- One sheet of a servo motor's rotor core, 56 mm long in all.
- Datum: shaft axis and key, mm.
- Shaft seat 22.04, with a 6 mm key standing 2.5 into the core. The core is slid on.
- Magnets: two rings of eight, glued on at radius 21.3, each spanning 40°. The second ring must sit 7.5° round from the first.
- A balancing ring at each end has twelve 3.5 holes on a 37 circle, one in line with the key.
- 6,000 rpm; 10.5 N m at peak.
- The sheets should reach the assembly bench as solid packs, not loose.
- 2,240,000 a year.

Both magnet rings can share one sheet if the poles sit off the key by half the offset. Turn the second pack over and 3.75° one way becomes 3.75° the other: 7.5° in all, from a single die.

I stamp it in 0.5 mm M400-50A. The outside is 42.5 mm, with eight ribs 1.6 mm wide and 0.8 mm high that place the magnets, about 0.1 mm clear on each side.

Four half-sheared pegs, 2 mm across and 0.3 mm high, lock each sheet into the next as it is blanked. They lie on the 37 mm circle, where the balancing rings' holes would clear any that stood out. If every sheet had pegs, though, each pack would also lock onto the one before it, and the die would deliver one endless bar. So the first sheet of each pack of 56 has four 2 mm holes right through in place of its pegs, cut by punches that the die brings in once every 56 strokes. The next sheet's pegs grip in these holes and end 0.2 mm short of the far face, and the die delivers finished packs. The model builds both sheets; its result is the one with pegs.

The bore is 22.1 mm, which leaves 0.06 mm for adhesive. The key alone could carry the peak: 10.5 N m at 11 mm is 955 N, spread over the 50 mm between the key's round ends.

The model, in build123d:

```python
"""Rotor lamination."""

import math
from build123d import *

SHEET = 0.5
POLES, SKEW = 8, 7.5
ROTOR_D = 42.5
PACK_PLAY = 0.06  # the packs are bonded on the shaft, and driven by its key
LOCK_D, LOCK_H, LOCK_FIT = 2, 0.3, 0.02  # half-sheared pegs lock each sheet into the next; the first sheet of each pack has holes right through instead
POLE_RIB_W, POLE_RIB_H = 1.6, 0.8
RING_PCD = 37
CORE_SEAT_D = 22
RING_FIT = 0.04
PACK_BORE = CORE_SEAT_D + RING_FIT + PACK_PLAY
ROTOR_KEY = (6, 56, 3.5, 2.8)  # DIN 6885: width, length, depth in shaft and hub
KEYWAY_W = ROTOR_KEY[0] + 0.05  # D10, in the laminations
LOW = (Align.CENTER, Align.CENTER, Align.MIN)


def polar(radius, angle):
    return radius * math.cos(math.radians(angle)), radius * math.sin(math.radians(angle))


def spun(point, angle):
    """The point turned about the origin."""
    c, s = polar(1, angle)
    return (point[0] * c - point[1] * s, point[0] * s + point[1] * c, *point[2:])


def pinwheel(point):
    """The point, repeated at every quarter turn."""
    return [spun(point, 90 * k) for k in range(4)]


POLE_RIB_FIRST = 180 / POLES + SKEW / 2  # half the skew off the keyway, so that a pack turned over gives the whole skew
LOCK_PLACES = pinwheel((RING_PCD / 2, 0))

with BuildPart() as blank:
    with BuildSketch():
        Circle(ROTOR_D / 2)
        with PolarLocations(ROTOR_D / 2, POLES, POLE_RIB_FIRST):
            Rectangle(2 * POLE_RIB_H, POLE_RIB_W)
        Circle(PACK_BORE / 2, mode=Mode.SUBTRACT)
        RectangleRounded(KEYWAY_W, CORE_SEAT_D / 2 + ROTOR_KEY[3], 0.3, align=(Align.CENTER, Align.MIN), mode=Mode.SUBTRACT)
    extrude(amount=SHEET)

with BuildPart() as first_lamination:  # of each pack: it takes the next sheet's pegs and has none of its own
    add(blank.part)
    with Locations(*LOCK_PLACES):
        Cylinder(LOCK_D / 2, SHEET, align=LOW, mode=Mode.SUBTRACT)

with BuildPart() as lamination:  # the other 55 of each pack
    add(blank.part)
    with Locations(*LOCK_PLACES):
        Cylinder((LOCK_D + LOCK_FIT) / 2, LOCK_H, align=(Align.CENTER, Align.CENTER, Align.MAX))
        with Locations((0, 0, SHEET - LOCK_H)):
            Cylinder(LOCK_D / 2, LOCK_H, align=LOW, mode=Mode.SUBTRACT)

result = lamination.part
```
